- Carries a palletizing arm's first joint on a steel column. Datum: centre of the sole, z up.
- Joint, at z = 112: spigot 132 mm, 3 long; twelve M8 threads on a 112 circle, screwed from below; slot for a 6 mm dowel at x = 56, midway between two threads. Cables come down a 36 mm tube in the middle. The joint's housing, 186 wide, turns 1.5 above the foot, and its rubber dust ring rubs on the top face between 156 and 180.
- Column: eight M12 threads on a 230 circle, 8° either side of each diagonal; two 8 mm dowels at y = ±98, standing 14 out.
- Cable plug on a plate 208 x 64 x 4 with round ends, along the diagonal x = y and with its upper side 12 above the sole, to meet the column's socket; M5 screws 192 apart. All of it stays above the sole, so the arm can stand on the bench.
- An M16 service socket at x = -106, y = 34 faces up; its lead runs to the middle.
- Load: 1.6 kNm of tilt, 1.5 kNm of torque.
- 300 a year, indoors.

The foot is a hollow barrel with a flange and a small box for the socket. At 300 a year that is a sand casting in A356 with one core, milled from both sides.

The barrel tapers from 190 mm at the sole to 186 at the top for draft, with a wall of 8 to 9 mm. The top wall is 17 thick: it takes the 3 mm pilot and leaves 12 under the M8 heads. Its 70 mm hole passes the cables.

Tilt pulls the worst M12 with 2 × 1600 / (8 × 0.115) = 3.5 kN. The flange is 216 square and 30 thick, and the heads are sunk 13, which leaves 17 under them. The dowel holes are 15 deep for 14 of dowel. Dowels pressed into the column measure up to 8.015 (m6), so in holes of 8.00 the arm can jam on the pair. Both holes are therefore reamed to 8.1: that leaves at least 0.085 of play on each dowel, which also takes errors in their distance, and lets the arm turn by 0.05 in 98 either way, or 1 mm at 2 m. The M12 screws then carry the torque by friction: 1500 / (8 × 0.115) = 1.6 kN each, which takes 11 kN of preload at a friction of 0.15, and class 8.8 gives over 30.

A 12 mm recess in the sole takes the plug's 4 mm plate and the 5 mm heads of its screws, and a second one lets the socket's lead through to the middle.

CAD program (build123d, mm):

```python
"""Foot."""

import math
from functools import cache
from build123d import *

class Sizes:
    """A row of named sizes, of which it keeps those that this program reads."""

    def __init__(self, **sizes):
        self.j, self.bore, self.neck, self.d, self.length, self.floor = map(sizes.get, ("j", "bore", "neck", "d", "length", "floor"))
        self.out_d, self.out_pcd, self.out_m, self.out_n = map(sizes.get, ("out_d", "out_pcd", "out_m", "out_n"))
        self.plate_t, self.plate_bore, self.dowel, self.ring_t = map(sizes.get, ("plate_t", "plate_bore", "dowel", "ring_t"))
        self.gear_d, self.flange_d, self.flange_z, self.flange_t = map(sizes.get, ("gear_d", "flange_d", "flange_z", "flange_t"))
        self.cup_l, self.nest, self.cover_t, self.wave_l = map(sizes.get, ("cup_l", "nest", "cover_t", "wave_l"))
        self.stator_d, self.stator_l, self.motor_d, self.lead_r = map(sizes.get, ("stator_d", "stator_l", "motor_d", "lead_r"))
        self.dog, self.seal_l, self.brake_l = map(sizes.get, ("dog", "seal_l", "brake_l"))


PITCH = {2.5: 0.45, 3: 0.5, 4: 0.7, 5: 0.8, 6: 1, 8: 1.25, 10: 1, 12: 1.75, 16: 2}  # M10 is the fine thread of air fittings and sensors
CLEAR = {2.5: 2.9, 3: 3.4, 4: 4.5, 5: 5.5, 6: 6.6, 8: 9, 12: 13.5, 16: 17.5}
COUNTERBORE = {3: 6.2, 4: 8, 5: 10, 6: 11, 8: 15, 12: 20}
SLIP = 0.05
LEAD_IN, SPOT_FACE = 0.5, 2
COLUMN_TOP, FOOT_TOP, SHOULDER_Z = 1498, 1610, 1732
JOINT_GAP = 1.5
WIDE = Sizes(name="Wide", journal=50, bearing_d=65, tight=0.02, flat_r=24, seal_d=62, seal_l=7, shaft_bore=42, tube_d=40, tube_wall=2, dog=(12, 5),
             tube_flange_d=60, tube_flange_pcd=51, tube_flange_l=6, neck_d=45, neck_l=17, brake_d=86, brake_l=22, brake_pcd=76, brake_m=4,
             ring_d=60, ring_bearing=(45, 55, 6), track=27, read_head=(6, 10), plate_d=84, plate_t=7,
             board_d=116, board_flat=57, socket_r=48, motor_r=51, lead_r=48, lead_d=3.8, lead_step=0.25, notch_w=10.5, bush_d=11.5, bush_l=9, bus_socket=(9, 22, 12), motor_socket=(9, 27, 10),
             pin_hole=3, bus_pins=(-8.2, -2.4), data_pins=(3.5, 7.5), motor_pins=(-9, 0, 9), sink_l=40, sink_land=32, sink_web=4, sink_foot=(56, 7),
             tube_lanes=((-3, 5), (-12, -3), (-3, -14)), wall_lanes=(7, -3, -14))
NARROW = Sizes(name="Narrow", journal=25, bearing_d=37, tight=0.015, flat_r=11.5, seal_d=32, seal_l=4, shaft_bore=20, tube_d=19, tube_wall=1, dog=(6, 3.5),
               tube_flange_d=38, tube_flange_pcd=28, tube_flange_l=6, neck_d=22, neck_l=12, brake_d=49, brake_l=18, brake_pcd=43, brake_m=2.5,
               ring_d=32, ring_bearing=(25, 32, 4), track=14, read_head=(4.5, 8), plate_d=49, plate_t=5,
               board_d=74, board_flat=33, socket_r=29, motor_r=30, lead_r=26.6, lead_d=1.6, lead_step=1, notch_w=4, bush_d=5.2, bush_l=12, bus_socket=(6, 16, 9), motor_socket=(5, 14, 8),
               pin_hole=1.7, bus_pins=(-6, -2), data_pins=(2.5, 5.5), motor_pins=(-4.6, 0, 4.6), sink_l=22, sink_land=17, sink_web=2.5, sink_foot=(34.5, 5),
               tube_lanes=((-4.5, 0), (2, 3.2), (2, -3.2)), wall_lanes=(9, 3.2, -3.2))
BEARING_L = 7
SPRING_L = 2
LIP_L = 1.5
RING_L = 5
RING_GAP = 2.5
BOARD_T = 1.6
RING_TRAVEL = 1
OLDHAM_T = 3
OLDHAM_END = 0.5
SPIGOT_L, REAR_PLATE_T, LOW_POST, HIGH_POST = 3, 9, 9, 10
LARGE = Sizes(name="Large", bore=WIDE, r=95, neck=93, lobe=32, lobe_z=42, lobe_edge=14, wall=6, nose=110, seam=211,
              cap=37, cap_edge=12, cap_wall=4, cap_top=10, cap_m=4, grooves=8, groove_w=5, groove_pitch=11, groove_deep=7,
              gear_d=152, cup_l=58, nest=7, cover_t=6.5, flange_d=178, flange_z=10, flange_t=36, ring_pcd=166, ring_m=6, ring_screw=50, ring_t=14, pitch_d=127, race_z=18,
              out_d=132, out_pcd=112, out_m=8, out_n=12, out_screw=25, plate_t=17, plate_bore=70, dowel=6, ring_dowel=6, race_d=140, roller=10, wave_d=122, wave_l=22,
              stator_d=130, stator_l=54, rotor_d=90, lead_r=54, motor_d=148, motor_pcd=110, motor_m=5, motor_n=6, motor_screw=10, rear_m=4,
              lane=81.5, turn_z=118, ratio=160, rated=1090, peak=1500)
MEDIUM = Sizes(name="Medium", bore=WIDE, r=78, neck=76, lobe=28, lobe_z=32, lobe_edge=12, wall=5, nose=90, seam=180,
               cap=32, cap_edge=10, cap_wall=4, cap_top=9, cap_m=4, grooves=8, groove_w=4, groove_pitch=9.5, groove_deep=6,
               gear_d=124, cup_l=47, nest=0, cover_t=8, flange_d=146, flange_z=9, flange_t=29, ring_pcd=135, ring_m=5, ring_screw=40, ring_t=12, pitch_d=101.6, race_z=15.5,
               out_d=108, out_pcd=92, out_m=6, out_n=12, out_screw=20, plate_t=15, plate_bore=66, dowel=6, ring_dowel=6, race_d=114, roller=8, wave_d=98, wave_l=18,
               stator_d=104, stator_l=40, rotor_d=68, lead_r=WIDE.lead_r, motor_d=120, motor_pcd=86, motor_m=5, motor_n=6, motor_screw=16, rear_m=4,
               lane=66, turn_z=104, ratio=160, rated=510, peak=840)
SMALL = Sizes(name="Small", bore=NARROW, r=48, neck=47, lobe=18, lobe_z=30, lobe_edge=7, wall=4, nose=90, seam=152,
              cap=20, cap_edge=5, cap_wall=3, cap_top=4.5, cap_m=3, grooves=6, groove_w=3, groove_pitch=6, groove_deep=2.5,
              gear_d=76, cup_l=31, nest=0, cover_t=7.5, flange_d=89, flange_z=7, flange_t=19, ring_pcd=82.5, ring_m=3, ring_screw=25, ring_t=6.5, pitch_d=63.5, race_z=11.5,
              out_d=66, out_pcd=54, out_m=4, out_n=8, out_screw=16, plate_t=12, plate_bore=44, dowel=4, ring_dowel=3, race_d=69, roller=5, wave_d=61, wave_l=14,
              stator_d=60, stator_l=30, rotor_d=38, lead_r=NARROW.lead_r, motor_d=73, motor_pcd=48, motor_m=3, motor_n=4, motor_screw=12, rear_m=3,
              lane=37.5, turn_z=101, ratio=160, rated=140, peak=229)
for j in (LARGE, MEDIUM, SMALL):  # the stack along each joint
    j.seat_z = j.flange_z + j.flange_t
    j.cup_z = 2 * j.out_m + 1
    j.cup_end = j.cup_z + j.cup_l
    j.gear_l = j.cup_end + j.cover_t
    j.hub_z = j.cup_end - j.nest
    j.seal_z = j.hub_z + 1
    j.wall_z = j.seal_z + j.bore.seal_l + LIP_L + SPRING_L + BEARING_L
    j.stator_z = j.wall_z + 1
    j.rear_z = j.stator_z + j.stator_l + 4
    j.brake_z = j.rear_z + REAR_PLATE_T
    j.post_z = j.brake_z + j.bore.brake_l
    j.board_z = j.post_z + LOW_POST
    j.ring_z = j.board_z + BOARD_T + RING_GAP
    j.cable_plate_z = j.board_z + BOARD_T + HIGH_POST
    j.top_z = j.cable_plate_z + j.bore.plate_t
    j.tube_end = j.top_z - 1.5 - RING_TRAVEL
    j.wave_z = j.cup_end - j.wave_l
    j.oldham_z = j.wave_z + j.bore.dog[1]
    j.nose_z = j.oldham_z + OLDHAM_T + OLDHAM_END
    j.motor_ring_z = j.board_z - RING_GAP - RING_L
    j.rear_pcd = (j.stator_d + j.motor_d) / 2
SHOULDER_HOUSING = Sizes(j=LARGE, end="hub", side="seat", branch_d=186, branch_l=SHOULDER_Z - FOOT_TOP)
HUB_D = 78
HUB_L = 16
SHOULDER_HUB = Sizes(d=170, length=18, floor=8, bore=128, dowel=12, dowel_l=20, dowel_pcd=150, dowel_angle=80, m=6, screw_z=8.5,
                     angles=range(-150, 151, 20), band=(15, 0.3), band_arc=312)  # a thin band covers the screws
FOOT_SIDE, FOOT_CORNER, FOOT_FLANGE_T, FOOT_WALL, FOOT_PCD, FOOT_PAIR = 216, 22, 30, 9, 230, 8
FOOT_BOX, FOOT_BOX_EDGE, FOOT_SOCKET = (122, 112, 56), 4, (-106, 34)  # the connector box's reach, width and height
FOOT_LID, FOOT_LID_STEP = 18, 1.5  # the top of the box stands back like a lid
DOWEL_PLAY = 0.1  # on the diameter, for the size of the column's pressed dowels and errors in their distance
FOOT_DOWEL = 8
FOOT_DOWEL_OUT = 14
FOOT_DOWEL_Y = 98
DOCK_ANGLE = 45
DOCK_PLATE = (208, 64, 4)
DOCK_PLATE_SCREW_X = 96
DOCK_RECESS = 12
LEAD_NOTCH = (-88, 36, 10)
FLIP = Rot(180, 0, 0)
DOWN = (Align.CENTER, Align.CENTER, Align.MAX)


def polar(r, angle):
    return r * math.cos(math.radians(angle)), r * math.sin(math.radians(angle))


def circle(pcd, n, z, start=None):
    """Places on a bolt circle whose screws come from above."""
    return [Pos(*polar(pcd / 2, (180 / n if start is None else start) + 360 * k / n), z) for k in range(n)]


def under(places):
    """The same places for screws that come from below."""
    return [at * FLIP for at in places]


def turned(corners, at=Location(), mode=Mode.ADD):
    """Revolves a half section of (radius, z) corners; a third number chamfers that corner."""
    points = []
    for before, (r, z, *edge), after in zip(corners[-1:] + corners, corners, corners[1:] + corners[:1]):
        here = Vector(r, z)
        points += [here + (Vector(*other[:2]) - here).normalized() * edge[0] for other in (before, after)] if edge else [here]
    with BuildSketch(Plane(at * Plane.XZ.location)) as section:
        Polygon(*points, align=None)
    revolve(section.sketch, Axis(at.position, Plane(at).z_dir), mode=mode)


def drill(places, d, depth, above=0):
    with Locations(*[at * Pos(0, 0, above) for at in places]):
        Cylinder(d / 2, depth + above, align=DOWN, mode=Mode.SUBTRACT)


def tap(places, m, depth, above=0):
    """A blind thread, with its tap drill's run-out."""
    drill(places, m, depth, above)
    drill(places, round(m - PITCH[m], 1), depth + 2 * PITCH[m])


def ream(places, d, depth):
    drill(places, d, depth)
    drill(places, d - 0.2, depth + 1)


def counterbore(places, m, depth, above):
    """A clearance hole under each place, and room for the head over it."""
    drill(places, CLEAR[m], depth)
    drill(places, COUNTERBORE[m], 0, above)


def output_places(j, z):
    return circle(j.out_pcd, j.out_n, z)


def dowel_place(j, z):
    return Pos(j.out_pcd / 2, 0, z)


def face_z(kind):
    return JOINT_GAP if kind == "seat" else 0


def wall_t(h, kind):
    """How far the wall that closes an end reaches into the housing."""
    if kind == "hub":
        return SHOULDER_HUB.length + SHOULDER_HUB.floor
    return h.j.seat_z + h.j.ring_t if kind == "seat" else h.link.face_t if kind == "face" else HUB_L + 1 if kind == "socket" else h.j.plate_t


def end_bore(h, kind):
    """The half section of what is bored into an end."""
    j, back, face = h.j, wall_t(h, kind), face_z(kind)
    if kind == "seat":
        steps = [(j.flange_d / 2 + 0.2, face, j.seat_z), ((j.gear_d + SLIP) / 2, j.seat_z, back)]
    elif kind == "plate":
        steps = [((j.out_d + SLIP) / 2, face, SPIGOT_L), (j.plate_bore / 2, SPIGOT_L, back)]
    elif kind == "hub":
        steps = [(SHOULDER_HUB.d / 2, face, SHOULDER_HUB.length), (SHOULDER_HUB.bore / 2, SHOULDER_HUB.length, back)]
    elif kind == "spigot":
        steps = [(h.link.bore / 2, -SPIGOT_L, back)]
    else:
        steps = [((h.link.pilot if kind == "face" else HUB_D) / 2, face, back)]
    return steps


def bored(steps, at=Location()):
    """Cuts bores of (radius, from, to), each with a lead-in."""
    section = [corner for r, z0, z1 in steps for corner in ((r + LEAD_IN, z0), (r, z0 + LEAD_IN), (r, z1))]
    turned([(0, steps[0][1]), *section, (0, steps[-1][2])], at, Mode.SUBTRACT)


def output_holes(j, seat, above, at=Location()):
    """What a piece needs to be bolted to a gear's output."""
    counterbore([at * p for p in output_places(j, seat)], j.out_m, seat, above)
    ream([at * p for p in under([dowel_place(j, SPIGOT_L)])], j.dowel, j.dowel + 1)


def foot_bolts(z):
    return [Pos(*polar(FOOT_PCD / 2, 45 + 90 * k + side), z) for k in range(4) for side in (-FOOT_PAIR, FOOT_PAIR)]


def foot_dowels(z):
    return [Pos(0, side * FOOT_DOWEL_Y, z) for side in (-1, 1)]


FOOT_H = FOOT_TOP - COLUMN_TOP
FOOT_FACE = Pos(0, 0, FOOT_H) * FLIP


@cache
def foot_skin():
    reach, wide, high = FOOT_BOX
    with BuildPart() as skin:
        with BuildSketch():
            RectangleRounded(FOOT_SIDE, FOOT_SIDE, FOOT_CORNER)
        extrude(amount=FOOT_FLANGE_T, taper=1.5)
        for top, back in ((high - FOOT_LID, 0), (high, FOOT_LID_STEP)):
            with BuildSketch():
                with Locations((-reach + 25, 0)):
                    RectangleRounded(50 - 2 * back, wide - 2 * back, 8 - back)
            extrude(amount=top, taper=1.5)
        fillet(skin.edges().group_by(Axis.Z)[-1], FOOT_BOX_EDGE)
        turned([(0, 0), (LARGE.neck + 2, 0), (LARGE.neck, FOOT_H), (0, FOOT_H)])
    return skin.part


def foot_room():
    """The half section of the foot's hollow."""
    r, top = LARGE.neck - FOOT_WALL, FOOT_H - LARGE.plate_t
    return [(0, 0), (r + 3, 0), (r, top, 5), (0, top)]


def foot_pocket(z):
    """The room in the connector box, from z up."""
    reach, wide, high = FOOT_BOX
    with BuildPart() as pocket:
        with BuildSketch(Plane.XY.offset(z)):
            with Locations((-reach + 26 + FOOT_LID_STEP, 0)):
                RectangleRounded(40, wide - 14 - 2 * FOOT_LID_STEP, 5)
            Circle(LARGE.neck + 1, mode=Mode.SUBTRACT)
        extrude(amount=high - 9 - z)
    return pocket.part


DOCK = Rot(0, 0, DOCK_ANGLE)


def dock_screws(x, z):
    return [Pos(side * x, 0, z) for side in (-1, 1)]


def foot_recesses():
    """In the sole, for the plug's plate and for the service socket's lead."""
    x, length, wide = LEAD_NOTCH
    with BuildSketch(mode=Mode.PRIVATE) as recesses:
        SlotOverall(DOCK_PLATE[0] + 0.6, DOCK_PLATE[1] + 0.6, rotation=DOCK_ANGLE)
        with Locations((x, FOOT_SOCKET[1])):
            SlotOverall(length, wide)
    return recesses.sketch


@cache
def make_foot():
    with BuildPart() as foot:
        add(foot_skin())
        add(foot_pocket(0), mode=Mode.SUBTRACT)
        turned(foot_room(), mode=Mode.SUBTRACT)
        bored(end_bore(SHOULDER_HOUSING, "plate"), FOOT_FACE)
        output_holes(LARGE, LARGE.plate_t - SPOT_FACE, SPOT_FACE, FOOT_FACE)
        counterbore(foot_bolts(FOOT_FLANGE_T - 13), 12, FOOT_FLANGE_T, 13)
        ream(under(foot_dowels(0)), FOOT_DOWEL + DOWEL_PLAY, FOOT_DOWEL_OUT + 1)
        extrude(foot_recesses(), DOCK_RECESS, mode=Mode.SUBTRACT)
        tap([DOCK * at for at in under(dock_screws(DOCK_PLATE_SCREW_X, DOCK_RECESS))], 5, 10)
        drill([Pos(*FOOT_SOCKET, FOOT_BOX[2])], 16, 10)
    return foot.part


result = make_foot()
```
